- Carries a holding brake's friction disc on a servo motor's shaft. The disc must turn with the hub yet slide up to 0.2 mm along it each time the brake opens.
- Torque: 3.3 N m, either way, with the shaft at rest; up to 3,000 rpm with the brake open.
- Shaft seat 20.03 mm, with a key 4 mm wide whose top lies 11.5 mm from the axis.
- The disc's steel core is 1.5 mm thick. Its opening can be chosen, up to 40 mm across.
- Datum: the armature's front face with the brake closed. The core lies 1.25 to 2.75 mm in front of it; the armature mustn't touch the hub.
- The whole brake is pushed over the hub from the rear, with the disc hidden inside.
- 30,000 a year, dry, about 100 °C.

A thin disc has little edge to drive on, so the hub is a 26 mm square with 5 mm corner radii: four flats share the torque, and the disc slides freely along them. The disc's opening is 0.2 mm larger, which costs about 0.7 degrees of play each way.

Square outside and keyway inside both run straight through, so the hub is pressed from powder and sintered. Only the 20 mm bore is ground, for a press fit of 0.03 mm.

That fit carries the torque. The keyway, 4.2 mm wide, has play round the key, which only backs the fit up. It lies under a corner of the square, where 4.6 mm of steel remain above it; under a flat it would be 1.3 mm.

The hub starts 0.5 mm in front of the armature and is 10 mm long. Its rear edge has a 0.7 mm chamfer, so the hidden disc finds its way on.

The model, in CadQuery:

```python
"""Brake hub: z = 0 is its rear face, 0.5 mm in front of the closed brake's armature, and z points to the front."""

import cadquery as cq

HUB_FLATS = 26
HUB_R = 5
HUB_BORE = 20
HUB_L = 10
HUB_LEAD_IN = 0.7
HUB_KEY = 4
HUB_KEY_DEPTH = 2.5
HUB_KEY_PLAY = 0.2
HUB_KEY_Y = HUB_BORE / 2 - HUB_KEY_DEPTH
bore = HUB_BORE

hub = (
    cq.Workplane("XY")
    .rect(HUB_FLATS, HUB_FLATS)
    .extrude(HUB_L)
    .edges("|Z")
    .fillet(HUB_R)
    .faces("<Z")
    .edges()
    .chamfer(HUB_LEAD_IN)
    .faces(">Z")
    .workplane(origin=(0, 0, 0))
    .hole(bore)
    .rotate((0, 0, 0), (0, 0, 1), 45)
)

keyway = (
    cq.Workplane("XY")
    .center(0, HUB_KEY_Y + HUB_KEY / 2 + 0.2)
    .rect(HUB_KEY + HUB_KEY_PLAY, HUB_KEY)
    .extrude(HUB_L)
    .edges("|Z")
    .fillet(0.15)
)

result = hub.cut(keyway)
```
